Each of a crawler's four wheel stations has two wheels side by side, and this hub joins both to the axle. Take z outward along the axle from the middle of the inner tyre, a rubber ring 48 mm wide that is bonded onto a 118 mm cylinder. The axle is 20 mm thick with a 6 mm key, 18 mm long with round ends; a circlip on it gives a stop at z = 26.3, and it ends at z = 47.8 with an M8 thread. The outer wheel is a stack with a 40 mm bore, from z = 35.3 to 65, and has four 6.6 mm holes on a 60 mm circle. From the crawler's side a fixed bearing housing, 50 mm across, reaches in to z = 20, and its seal to z = 25. One wheel station may carry 300 N and 18 N m, in grit and sewage. We need 240 a year.

The bearing housing has to go inside the wheel, so the hub is a drum, open towards the crawler, with its web beyond the seal at z = 26.3. The drum is 118 mm outside with a 3 mm wall. The web is 5 mm thick at the rim and 9 mm in the middle, where it holds the threads for four M6 wheel bolts.

A 39.95 mm pilot runs out to z = 65 and centres the whole outer wheel, so the bolts only clamp. Inside it, a 26 mm recess takes the M8 bolt's washer. Its floor lies 0.1 mm below the axle's end, so the washer seats on the axle and the bolt doesn't load the circlip.

The key sees 18 N m / 10 mm = 1,800 N. On 12 x 2.5 mm of flank that is 60 MPa, which 6061-T6 bears. The hub is turned, with pilot and bore in one chucking so that they run true, then broached and drilled.

CAD program (CadQuery, mm):

```python
"""Inner hub."""

import cadquery as cq

SEAL_W, WIPER_W = 7, 6  # pressure-rated shaft seals in DIN 3760 sizes; a VA-20 or VA-25 V-ring as fitted
AXLE_D, KEY = 20, 6
SEAL_X = (110, 117)
WIPER_RING_T = 1
WIPER_X = SEAL_X[1] + SEAL_W + WIPER_RING_T  # the face that the V-ring's lip runs on; the hub's circlip backs the ring
INNER_X = 106
INNER_W = 48
HUB_D, HUB_WALL, WEB_X, WEB_T, PILOT_D, WHEEL_PCD = 118, 3, WIPER_X + WIPER_W + 1.3, 9, 40, 60
AXLE_END_X = WEB_X + 21.5
TYRE_X = 167
RIM_WEB = 4
SPACER_D, SPACER_X = 76, WEB_X + WEB_T


def keyway(bore, key):
    """A DIN 6885 keyway on the +y side of a bore along Z."""
    return cq.Workplane("XY").box(key, bore / 2 + {4: 1.8, 6: 2.8}[key], 200, centered=(True, False, True))


def hub_profile():
    """z = 0 is the middle of the inner tyre. The washer seats on the axle's end, so the bolt's pull spares the circlip."""
    edge, web, face, end = -INNER_W / 2, WEB_X - INNER_X, SPACER_X - INNER_X, TYRE_X + RIM_WEB - INNER_X
    washer, pilot, inside = AXLE_END_X - 0.1 - INNER_X, PILOT_D - 0.05, HUB_D - 2 * HUB_WALL
    return [(inside + 1, edge), (HUB_D, edge), (HUB_D, web + 4), (HUB_D - 2, web + 5), (SPACER_D + 8, web + 5), (SPACER_D, face), (pilot, face),
            (pilot, end - 1), (pilot - 2, end), (27, end), (26, end - 0.5), (26, washer), (AXLE_D, washer), (AXLE_D, web + 0.3), (AXLE_D + 0.6, web),
            (inside - 4, web), (inside, web - 2), (inside, edge + 0.5)]


hub = (
    cq.Workplane("XZ")
    .polyline([(d / 2, z) for d, z in hub_profile()])
    .close()
    .revolve(360, (0, 0), (0, 1))
    .cut(keyway(AXLE_D, KEY))
    .copyWorkplane(cq.Workplane("XY", origin=(0, 0, SPACER_X - INNER_X)))
    .polarArray(WHEEL_PCD / 2, 45, 360, 4)
    .hole(6, WEB_T)  # M6
)

result = hub
```
